The electronics box of a beach robot opens at the top. Its walls are thin sheet and have no edge on which a seal could lie. The rim gives them one.

- Walls: 1.5 mm 5052 aluminium, 480 x 380 mm outside, tops level. The rim may not stand out beyond them.
- A flat cover of 1.5 mm sheet, 480 x 380 mm, comes down on self-adhesive foam, squeezed from 4 to 2.5 mm.
- The cover is screwed to M4 clinch standoffs that also set the gap. Each needs a 7.1 mm hole.
- Hands and a computer of 130 x 100 mm must pass; keep at least 400 x 300 mm open.
- Rain, salt spray and blown sand outside.
- Two a year.

The seal needs a flat face that runs round without a joint. So the rim is one ring cut from sheet by laser, not four strips. The waste in the middle does not matter at two a year.

It is 480 x 380 mm outside, flush with the walls, and 20 mm wide, which leaves an opening of 440 x 340 mm. The standoff holes run along the middle of the ring. Each leaves 6.4 mm of metal on both sides, and the foam can pass round it inside and outside. The foam does not seal the standoff's thread, which is open into the box and would let in rain that creeps under the screw's head. So each screw goes in with medium thread locker, fresh every time the cover is closed.

There are 14 holes, one at each corner and the rest 115 or 120 mm apart, because a cover of 1.5 mm sheet bows between distant screws and lets the foam go slack.

The sheet is 1.5 mm 5052, so it welds to the walls and stiffens their top edges. It is powder coated with the box.

CAD program (CadQuery, mm):

```python
"""Box rim."""

import cadquery as cq

BOX_X = 240
BOX_Y = 190
BOX_T = 1.5
BOX_LIP = 20
SPACER_HOLE = 7.1
COVER_X, COVER_Y = BOX_X - BOX_LIP / 2, BOX_Y - BOX_LIP / 2
COVER_SCREWS = [(k * COVER_X / 2, side * COVER_Y) for k in range(-2, 3) for side in (-1, 1)] + [(end * COVER_X, side * COVER_Y / 3) for end in (-1, 1) for side in (-1, 1)]

l = 2 * BOX_X
w = 2 * BOX_Y
lap = BOX_LIP
thick = BOX_T
screws = COVER_SCREWS
hole_d = SPACER_HOLE
r = 1

ring = cq.Workplane("XY").rect(l, w).extrude(thick).edges("|Z").fillet(r)
opening = cq.Workplane("XY").rect(l - 2 * lap, w - 2 * lap).extrude(thick).edges("|Z").fillet(3)
holes = cq.Workplane("XY").pushPoints(screws).circle(hole_d / 2).extrude(thick)

result = ring.cut(opening).cut(holes)
```
